At the ends of its travel a robot joint touches a steel post, and we want a soft cap on that post to cushion slow overruns. Hard crashes are the post's business. Four go on each robot, 6,000 a year. The post is 16 mm in diameter, and the cap goes over its top 16 mm. Some posts are solid stop pins, which run on down below the cap with no face under it; others stand 16 mm out of a face and have an M6 cap screw on top, with a head 10 mm across and 6 mm high, that must be reached with a key while the cap is on. A lug strikes from the side, from 1 mm above the cap's foot to at least 17 mm. At one joint the rim of a turning disc passes 15 mm from the post's centre. Oil and coolant are about. The cap is glued on.

Oil and coolant point to NBR. One shape should serve both kinds of post, so that the shop stocks a single spare.

The cap is 25 mm in diameter. Its radius of 12.5 mm leaves 2.5 mm to the passing disc and puts about 4.5 mm of rubber between lug and steel. That is the whole cushion: after it the post takes over.

It is 24 mm high. The bore, 16.1 mm wide, covers the post's top 16 mm, and the step above it sits on the post's end, so the cap needs no face below. Above it a narrower room of 10.4 mm and 6.2 mm height takes the screw's head, and on a solid post it simply stays empty. A 6.5 mm hole in the top lets the key in.

I have it compression moulded over a stepped core pin, which forms all three diameters at once. The outside tapers by 0.4 mm in radius, and the top edge is rounded at 2 mm.

CAD program (build123d, mm):

```python
"""Bumper. It covers the end of a stop pin, or a post and its screw, whose key goes in through the hole."""

from build123d import *

BUMPER_D, BUMPER_H, BUMPER_HOLE = 25, 24, 6.5
POST_D = 16
POST_H = 16


def outline(plane, points, radius=0):
    """A polygon on a plane, with rounded corners."""
    area = sum(a[0] * b[1] - a[1] * b[0] for a, b in zip(points, [*points[1:], points[0]]))
    with BuildSketch(plane) as sketch:
        Polygon(*(points if area > 0 else points[::-1]), align=None)
        if radius:
            fillet(sketch.vertices(), radius)
    return sketch.sketch


def turned(profile, plane=Plane.XY, mode=Mode.ADD, radius=0):
    """Revolves (radius, height) points about the plane's normal."""
    section = outline(Plane(plane.origin, plane.x_dir, -plane.y_dir), profile, radius)
    return revolve(section, Axis(plane.origin, plane.z_dir), mode=mode)


CAP_HEAD = {3: (5.5, 2.5), 4: (7, 3), 5: (8.5, 4), 6: (10, 5), 8: (13, 6), 12: (18, 10)}       # ISO 4762: head, key

r, bore, key, head = BUMPER_D / 2, POST_D / 2 + 0.05, BUMPER_HOLE / 2, CAP_HEAD[6][0] / 2 + 0.2
with BuildPart() as bumper:
    turned([(bore, 0), (r, 0), (r - 0.4, BUMPER_H), (key, BUMPER_H), (key, POST_H + 6.2), (head, POST_H + 6.2), (head + 0.2, POST_H), (bore, POST_H)])
    fillet(bumper.faces().sort_by(Axis.Z)[-1].outer_wire().edges(), 2)

result = bumper.part
```
